Three of these rollers carry each slide's carriage, so we need 900 a year. They should run quietly on anodised aluminium, without grease.

Datum: the roller's axis and mid-plane. The axis stands 10 mm from the rail's face. In that face is a 90° V groove, 9.2 mm wide at the face, that narrows to a 6.2 mm throat 1.5 mm in. The roller must ride on the V's flanks. On one side a 6 mm wide belt lies in the groove, and the roller has to hold its back about 2 mm inside the rail's face.

Inside go two 625 bearings (5 x 16 x 5 mm), with a steel shim 10 mm across and 1 mm thick between their inner rings. Keep the shim central enough for an M5 screw to find its 5.1 mm bore. Neighbours on the axle touch the inner rings only, and must not rub on the roller. Expect up to 35 N radially and 11 N axially, in light dust.

Acetal slides well dry and turns cleanly, so each tyre comes off bar in one chucking, which keeps its flanks and bearing seats true to each other.

The belt sets the diameter: 2 mm inside a face 10 mm away means a 12 mm radius, so 24 mm. To fill the 9.2 mm mouth at the rail's face, the 45° flanks start from a flat tread of 9.2 - 2 × 2 = 5.2 mm. They run on to a width of 10.2 mm.

The seats are 15.92 mm, 0.08 mm tight on the bearings. That strains the acetal by 0.5% and needs no other retainer. A 0.3 mm lead starts the press.

A rib 1 mm thick, the same as the shim, parts the outer rings. Its 10.5 mm bore holds the shim within 0.25 mm of centre. The bearings and shim stack to 11 mm, so the bearings stand 0.4 mm proud on each side and neighbours clear the tyre.

The model, in build123d:

```python
"""Tyre."""

from build123d import *

SHIM_T = 1
WHEEL_W = 10.2
TYRE_D = 24
TYRE_TREAD = 5.2  # the flat between the 45 degree flanks
SEAT_D = 15.92  # press fit on bearing 625
SEAT_LEAD = 0.3
RIB_D = 10.5  # between the two outer rings; its bore centres the shim to 0.25, so that the axle's tip finds it


def wheel_bore():
    """Half section of the two bearing seats and the rib between them, (r, z) from the top down."""
    upper = [(SEAT_D / 2 + SEAT_LEAD, WHEEL_W / 2), (SEAT_D / 2, WHEEL_W / 2 - SEAT_LEAD), (SEAT_D / 2, SHIM_T / 2), (RIB_D / 2, SHIM_T / 2)]
    return upper + [(r, -z) for r, z in reversed(upper)]


side_r = TYRE_D / 2 - (WHEEL_W - TYRE_TREAD) / 2
with BuildPart() as tyre:
    with BuildSketch(Plane.XZ):
        Polygon(*wheel_bore(), (side_r, -WHEEL_W / 2), (TYRE_D / 2, -TYRE_TREAD / 2), (TYRE_D / 2, TYRE_TREAD / 2), (side_r, WHEEL_W / 2), align=None)
    revolve(axis=Axis.Z)

result = tyre.part
```
